Sixteen of these carry a sack from below in a robot's gripper, eight from each side. Each hangs from a 25 mm thick bar, through a hole drilled to suit, and can be fastened from above. A separate hexagon collar, 18 mm across flats and 11 mm high, is brazed on the plain rod right under the bar: a nut on top draws it tight against the bar, and a spanner on it sets the finger straight. The bar's centre is 225 mm from the gripper's middle. The finger has to support the sack 92 mm below the bar's top and reach to within 50 mm of the middle. It enters between conveyor rollers with 28 mm gaps. Together the sixteen bear 900 N of sack and 754 N from a plate that presses on it, at worst at their tips. Fertilizer corrodes them and woven sacks must not snag. 1,920 a year.

Each finger takes (900 + 754) / 16 = 103 N. At the tip, 175 mm from its upright, that bends the rod with 18 N m. On 12 mm diameter this gives 107 MPa, and the rod still leaves 8 mm to the roller at either side.

Bending one rod square avoids a welded corner at the loaded place. I use stainless 420, which can be hardened after bending against wear and dents. The collar is brazed on with nickel in the same vacuum furnace heat: silver solder would melt in it, and brazing afterwards would soften the rod under the bar. The bend radius is 25 mm on the rod's centre line.

A thread would weaken the rod where it leaves the bar. The M12 thread is therefore only 19 mm long and ends 3 mm inside the bar's top, so plain rod carries the bending below. The tip is chamfered by 1.5 mm to slide under the sack.

The model, in CadQuery:

```python
"""Finger."""

import cadquery as cq

FINGER_D = 12
FINGER_DROP = 98
FINGER_L = 175
FINGER_BEND = 25
FINGER_UP = 16
FINGER_TIP = 1.5

path = (
    cq.Workplane("YZ")
    .moveTo(0, FINGER_UP)
    .lineTo(0, -FINGER_DROP + FINGER_BEND)
    .tangentArcPoint((-FINGER_BEND, -FINGER_DROP), relative=False)
    .lineTo(-FINGER_L, -FINGER_DROP)
)

finger = (
    cq.Workplane("XY", origin=(0, 0, FINGER_UP))
    .circle(FINGER_D / 2)
    .sweep(path)
    .faces("%PLANE")
    .edges()
    .chamfer(FINGER_TIP)
)

result = finger
```
